Each end of a handheld game needs a coloured, hard-wearing face round its three buttons, 200,000 a year in all. The end is a flat panel: from the middle of its inner edge, x runs 37.5 mm outward, and the panel is 93 mm wide there and narrows by 6° on each side; the outermost 6.5 mm along both sides curve away. The face lies in a recess 0.4 mm deep, moulded 0.2 mm larger all round than its outline. The buttons stand at x=16.9: a round one of 10.8 mm at y=−22.7, and two arrows at y=26.6 and 8.6, each 8.8 mm wide, 5.2 mm from axis to flat back and 7 mm to a point with 40° flanks, before all corners are rounded to 0.7 mm, and pointing away from each other. All of them can shift by 0.2 mm sideways and must never rub or catch.

A flat face with plain holes needs no mould. It is 0.3 mm polycarbonate film with an adhesive back, cut on a steel-rule die, and polycarbonate stands up to thumbs.

The outline follows the panel's taper. It is 28.2 mm long, and 78.2 mm wide at the inner end and 72.3 mm at the outer. Its sides keep 7 mm inside the panel's edges, because film stuck over the curved 6.5 mm would lift. Corners have a 0.8 mm radius.

Each hole follows its button with a gap of 0.5 mm all round, more than the 0.2 mm that a button can shift and the 0.2 mm that the film can shift in its recess, 0.4 mm together. The narrowest web, beyond the point of the outer arrow, is still about 3.8 mm wide, so the film doesn't tear when it is peeled and placed. The two arrows' holes are 6.6 mm apart.

The part in OpenSCAD (millimetres):

```openscad
// End overlay.

$fn = 96;

WIDTH = 93;
GROOVE_X = 38.5;
TAPER = 6;
FILM = 0.3;
FILM_R = 0.8;
FILM_GAP = 0.5;
// from the panel's inner edge, which lies GROOVE_X from the middle of the game
PANEL_FROM = 3.8;
PANEL_TO = 32;
PANEL_BORDER = 7;
BUTTON_X = 55.4;
FIRE_Y = -22.7;
FIRE_D = 10.8;
PAIR_Y = 17.6;
PAIR_PITCH = 18;
// back and tip from the button's axis
ARROW_W = 8.8;
ARROW_BACK = 5.2;
ARROW_TIP = 7;
ARROW_ANGLE = 40;
CAP_R = 0.7;
ARROWS = [[PAIR_Y + PAIR_PITCH / 2, 0], [PAIR_Y - PAIR_PITCH / 2, 180]];

function half_width(x) = WIDTH / 2 - max(abs(x) - GROOVE_X, 0) * tan(TAPER);

module rounded(r) {
    offset(r = r) offset(delta = -r) children();
}

// An arrow button, grown all round.
module arrow(grow = 0) {
    half = ARROW_W / 2 + grow;
    back = ARROW_BACK + grow;
    tip = ARROW_TIP + grow / cos(ARROW_ANGLE);
    side = tip - half * tan(ARROW_ANGLE);

    rounded(CAP_R + grow)
        polygon([[-half, -back], [half, -back], [half, side], [0, tip], [-half, side]]);
}

// Outline of an end overlay; its long edges follow the taper of the case.
module panel() {
    from_y = half_width(GROOVE_X + PANEL_FROM) - PANEL_BORDER;
    to_y = half_width(GROOVE_X + PANEL_TO) - PANEL_BORDER;

    rounded(FILM_R)
        polygon([
            [PANEL_FROM, -from_y],
            [PANEL_TO, -to_y],
            [PANEL_TO, to_y],
            [PANEL_FROM, from_y]
        ]);
}

linear_extrude(height = FILM)
    difference() {
        panel();

        for (a = ARROWS)
            translate([BUTTON_X - GROOVE_X, a[0]])
                rotate(a[1])
                    arrow(FILM_GAP);

        translate([BUTTON_X - GROOVE_X, FIRE_Y])
            circle(r = FIRE_D / 2 + FILM_GAP);
    }
```
